At each end of a mower deck hangs a rubber skirt that stops stones. It needs something to hold it evenly along its top edge.

The skirt is 4 mm thick and lies on a curved steel rim of 650 mm outside radius, so its own outer face is at 654 mm. It spans 37.5° to either side of the middle. Eleven M6 threads in the rim, 6.2° apart and centred on the middle, lie 11 mm below the top edge, which is the datum for heights. The bolts' flanges are 14.2 mm across. From 42 mm down the rubber is slit into flaps and must be free to swing.

Each flap, up to 114 mm wide, may be dragged with 100 N by growth or stumps. The place is wet and hit by grit. 1,200 a year are needed.

Bolt flanges alone would grip the rubber at eleven spots about 71 mm apart and let it gape between them. A continuous strip spreads the clamp.

I cut it from 3 mm mild steel S235 by laser, holes included, and roll it to an inside radius of 654 mm so that it lies on the skirt without springing. It runs the skirt's full 75°, about 858 mm, so the corners beyond the last bolts are backed too.

The strip is 23 mm high. That covers the 14.2 mm flanges and ends 19 mm above the slits, so the flaps swing freely.

Between two bolts the rubber pulls with about 62 N. Over 71 mm that would bend a 2 mm strip to some 53 MPa at a hole, so 2 mm would be enough there.

It would not be enough at the ends, which stand out 74 mm past the last bolts. The last flap is 86 mm wide and pulls on that free end with about 87 N, at a lever of 37 mm. In 2 mm that would make some 311 MPa at the last hole, and S235 yields at 235 MPa, so the ends would stay bent. The strip is therefore 3 mm thick, which brings this down to about 138 MPa. M6 x 12 bolts still have 5 mm of thread in the rim.

The holes are 7.5 mm for M6. The extra play takes up small errors in the rolled curve over eleven bolts. Powder coating keeps off the wet.

CAD program (CadQuery, mm):

```python
"""Skirt strip."""

import math

import cadquery as cq

LIGHT = 3  # sheet gauge; in 2 mm the free ends would stay bent
DECK_TOP = 178
RIM_R = 650
SKIRT_T = 4
SKIRT_ANGLE = 37.5
STRIP_H = 23
SKIRT_BOLTS, SKIRT_BOLT_Z = [6.2 * k for k in range(-5, 6)], 167


def arch(radius, t, high, angle):
    """A rolled strip that hangs from z = 0, about the centre of its curve."""
    return (
        cq.Workplane("XZ")
        .moveTo(radius, -high)
        .rect(t, high, centered=False)
        .revolve(2 * angle, (0, 0), (0, 1))
        .rotate((0, 0, 0), (0, 0, 1), -angle)
    )


def round_rim(angle, radius, z):
    """A place on an arch, with z standing out of it."""
    x, y = math.cos(math.radians(angle)), math.sin(math.radians(angle))
    return cq.Plane(origin=(radius * x, radius * y, z), xDir=(0, 0, -1), normal=(x, y, 0))


strip = arch(RIM_R + SKIRT_T, LIGHT, STRIP_H, SKIRT_ANGLE)
for a in SKIRT_BOLTS:
    place = round_rim(a, RIM_R + SKIRT_T, SKIRT_BOLT_Z - DECK_TOP)
    strip = strip.cut(cq.Workplane(place).circle(7.5 / 2).extrude(10, both=True))

result = strip
```
